- Holds 110 m of 0.85 mm galvanised iron wire (490 g) for a hand-held tying tool, and pays it out at 1.9 m/s with sudden starts.
- z = 0 is the spool's back face.
- Runs on a fixed plastic post, about 15.9 across at z 10 and 15.7 at z 22.
- A steel drag washer, 24 across, presses forward with 26 N on a face at z 10. Behind it, on the post, is a spring 21.5 across.
- The cap's ring, radius 8.5 to 10, stops the spool at z 28.
- Chamber: 84 across. A fixed tray lies at z -3.5 and the cap's underside at z 33.
- On the pole's side the tool's aluminium spine, 24 wide, reaches into the chamber. Its floor lies at z -1.5, and its wall stands 40 from the spool's axis, up to z 17. A 3 mm radius joins the two.
- The wire leaves toward an inlet at z 14.
- The cap has six 16 mm holes on a radius of 25. The crew want to see through them how much wire is left.
- Changed at the roadside, and dropped now and then.
- 1,000 a year with the tools.

The wire itself takes 110 m x 0.57 mm² = 62 cm³. A core of 35 mm and a coil of 72 mm over 24 mm of width give 75 cm³, so the coil must be wound in layers, each turn in the groove between two turns below. Layers that don't nest fill 79% at most, and bring the coil to 74 mm. Flanges of 78 mm stand 3 mm above the full coil, or 2 mm if it doesn't nest, and clear the chamber by 3 mm. They clear the spine's wall by only 1 mm, and the radius at its foot by 0.5 mm.

ABS is tough enough for a dropped spool and cheap to mould. Two slides form the wire's space. The flanges thin from 2.0 to 1.4 mm toward the rim, so that the slides draw freely.

The core is a hollow tube with a web at z 10. Spring and washer sit in the hollow behind the web, so the drag takes no extra height. In front, a sleeve runs up to z 28 and meets the cap's ring. Its bore narrows slightly, as the post does. Inside corners have a 1 mm radius.

A curved window 14 mm wide, at 26 mm radius, passes under the cap's holes and shows the wire.

The model, in FreeCAD:

```python
"""Spool. Its window shows the wire that is left. Hollow below its web for the drag spring."""

import math

import FreeCAD as App
import Part
from FreeCAD import Vector

SPOOL_D = 78
SPOOL_CORE = 35
SPOOL_BORE = 16.3
SPOOL_W = 28
SPOOL_T = 2
SPOOL_WEB = 10
SPOOL_FILLET = SPOOL_T / 2
WINDOW_R, WINDOW_W, WINDOW_ARC = 26, 14, (228, 288)


def rounded_face(points, radii):
    """Face in the XZ plane; radii maps a corner to its fillet radius."""
    corners = [Vector(x, 0, z) for x, z in points]
    starts, ends, arcs = [], [], []
    for i, p in enumerate(corners):
        radius = radii.get(points[i], 0)
        if not radius:
            starts.append(p)
            ends.append(p)
            arcs.append([])
            continue
        a = (corners[i - 1] - p).normalize()
        b = (corners[(i + 1) % len(corners)] - p).normalize()
        angle = a.getAngle(b) / 2
        start = p + a * (radius / math.tan(angle))
        end = p + b * (radius / math.tan(angle))
        middle = p + (a + b).normalize() * (radius / math.sin(angle) - radius)
        starts.append(start)
        ends.append(end)
        arcs.append([Part.Arc(start, middle, end).toShape()])
    edges = []
    for i in range(len(corners)):
        edges.append(Part.LineSegment(ends[i - 1], starts[i]).toShape())
        edges.extend(arcs[i])
    return Part.Face(Part.Wire(edges))


def polar(radius, angle, z=0):
    a = math.radians(angle)
    return Vector(radius * math.cos(a), radius * math.sin(a), z)


SPOOL_CHEEKS = [(SPOOL_D / 2, SPOOL_T - 0.6), (SPOOL_CORE / 2, SPOOL_T), (SPOOL_CORE / 2, SPOOL_W - SPOOL_T), (SPOOL_D / 2, SPOOL_W - SPOOL_T + 0.6)]

core, hole = SPOOL_CORE / 2 - SPOOL_T, SPOOL_BORE / 2
mouths, roots = [(core + 0.1, 0), (core + 0.1, SPOOL_W)], [(core - 0.1, SPOOL_WEB), (core - 0.1, SPOOL_WEB + SPOOL_T), (hole + 2, SPOOL_WEB + SPOOL_T)]

radii = {p: SPOOL_FILLET for p in roots + SPOOL_CHEEKS[1:3]}
radii.update({p: SPOOL_FILLET + SPOOL_T for p in mouths})
half = rounded_face(
    [mouths[0], (SPOOL_D / 2 - 0.05, 0), *SPOOL_CHEEKS, (SPOOL_D / 2 - 0.05, SPOOL_W), mouths[1], *roots[1:],
     (hole + 1.8, SPOOL_W), (hole - 0.2, SPOOL_W), (hole, SPOOL_WEB), roots[0]],
    radii,
)
spool = half.revolve(Vector(0, 0, 0), Vector(0, 0, 1), 360)

first, last = WINDOW_ARC
middle = (first + last) / 2
inner, outer = WINDOW_R - WINDOW_W / 2, WINDOW_R + WINDOW_W / 2
first_tip = polar(WINDOW_R, first, SPOOL_W) + polar(WINDOW_W / 2, first - 90)
last_tip = polar(WINDOW_R, last, SPOOL_W) + polar(WINDOW_W / 2, last + 90)
slot = Part.Wire([
    Part.Arc(polar(outer, first, SPOOL_W), polar(outer, middle, SPOOL_W), polar(outer, last, SPOOL_W)).toShape(),
    Part.Arc(polar(outer, last, SPOOL_W), last_tip, polar(inner, last, SPOOL_W)).toShape(),
    Part.Arc(polar(inner, last, SPOOL_W), polar(inner, middle, SPOOL_W), polar(inner, first, SPOOL_W)).toShape(),
    Part.Arc(polar(inner, first, SPOOL_W), first_tip, polar(outer, first, SPOOL_W)).toShape(),
])
window = Part.Face(slot).extrude(Vector(0, 0, -SPOOL_T))

result = spool.cut(window)
Part.show(result)
```
